In a robot vacuum, air leaves the lift-out dust bin through a port in its floor and enters a fan below. This piece leads it across. Datum: middle of the fan's eye, on the fan's flat top; y forward.

- Fan: eye 26 mm across, top face of 35 mm radius.
- Bin port: 52 x 7.5 mm, centred at y 4.8; the bin's underside is 10 mm up.
- Between them lies a foam ring, 4 mm wide round the port and 4 mm thick, to be squeezed to 2.7 mm.
- A fixed wall passes above, its underside 7.6 mm up, open only round the foam ring.
- Flow about 5 L/s, suction 1,200 Pa.
- With the bin out, a 5.6 mm finger probe must not pass to the fan.
- 60,000 needed yearly.

A long narrow port has to feed a round eye half as wide beneath it, within about 7 mm of height. A shallow box covers both.

It is 7.3 mm high, which leaves the foam its 2.7 mm and clears the wall above by 0.3 mm. The 62 mm length carries the 60 mm foam ring on the roof. The 38 mm width leaves 34 mm inside, enough round the 26 mm eye. Corners of 14 mm radius keep it on the fan's top.

Seven bars, 1.5 mm wide and 3 mm deep, cross the port and leave slots of 5.2 mm, so the probe stops. They cost area: 8 x 5.2 x 7.5 = 312 mm², or 16 m/s at 5 L/s.

It is moulded in ABS, open below, with 2 mm walls and a 1.5 mm roof, so it needs no slides. Its lower rim is bonded to the fan.

The model, in build123d:

```python
"""Fan duct. Joins the bin's outlet to the fan's eye."""

import math
from build123d import *

WALL = 2
DRAFT = 0.7
COVE = 0.9
SHELF_Z = 51
OUTLET, OUTLET_Y = (52, 7.5), -95.2
GASKET_T = 4
SQUEEZE = 1.3
FAN_Y = -100
FAN_Z = (19.5, 41)
DUCT, DUCT_Z = (62, 38), SHELF_Z - GASKET_T + SQUEEZE
GUARD_SLOTS, GUARD_BAR = 8, (1.5, 3)  # too narrow for the 5.6 mm finger probe of IEC 61032
CUT = Mode.SUBTRACT


def outline(corners):
    """A face through corners (x, y) or (x, y, radius)."""
    with BuildSketch() as sketch:
        add(Face(Wire.make_polygon([c[:2] for c in corners])))
        for radius in {c[2] for c in corners if c[2:] and c[2]}:
            spots = [Vector(c[:2]) for c in corners if c[2:] and c[2] == radius]
            fillet([v for v in sketch.vertices() if any((Vector(v) - s).length < 1e-4 for s in spots)], radius)
    return sketch.face()


def rect(x0, x1, y0, y1, radius=0):
    return outline([(x0, y0, radius), (x1, y0, radius), (x1, y1, radius), (x0, y1, radius)])


def plate(size, at=(0, 0), radius=0, grow=0):
    """A rectangle by its size and middle."""
    x, y = size[0] / 2 + grow, size[1] / 2 + grow
    return rect(at[0] - x, at[0] + x, at[1] - y, at[1] + y, radius)


def slab(face, z0, z1, lean=DRAFT):
    """The face extruded from z0 to z1; its sides draw in by lean degrees on the way."""
    solid = Solid.extrude(Pos(0, 0, z0) * face, (0, 0, z1 - z0))
    if not lean:
        return solid
    sides = [f for f in solid.faces() if abs(f.normal_at().Z) < 0.5]
    return solid.draft(sides, Plane((0, 0, z0), z_dir=(0, 0, math.copysign(1, z1 - z0))), lean)


def level(shape, z):
    """The edges that lie at a height."""
    return ShapeList(edge for edge in shape.edges() if all(abs((edge @ t).Z - z) < 1e-4 for t in (0, 0.4, 1)))


def eased(solid, z, radius=COVE):
    """The solid with its edges at a height rounded: as a room that is cut, it leaves no notch."""
    return solid.fillet(radius, level(solid, z))


high, (bar, deep) = DUCT_Z - FAN_Z[1], GUARD_BAR
with BuildPart() as duct:
    add(slab(plate(DUCT, radius=14), 0, high, 1))
    add([eased(slab(plate(DUCT, radius=12, grow=-WALL), 0, high - 1.5, 1), high - 1.5), slab(plate(OUTLET, (0, OUTLET_Y - FAN_Y), 2), high - 1.5, high, 0)], mode=CUT)
    with Locations((0, OUTLET_Y - FAN_Y)), GridLocations((OUTLET[0] + bar) / GUARD_SLOTS, 0, GUARD_SLOTS - 1, 1):
        add(slab(plate((bar, OUTLET[1] + 2)), high, high - deep))

result = duct.part
```
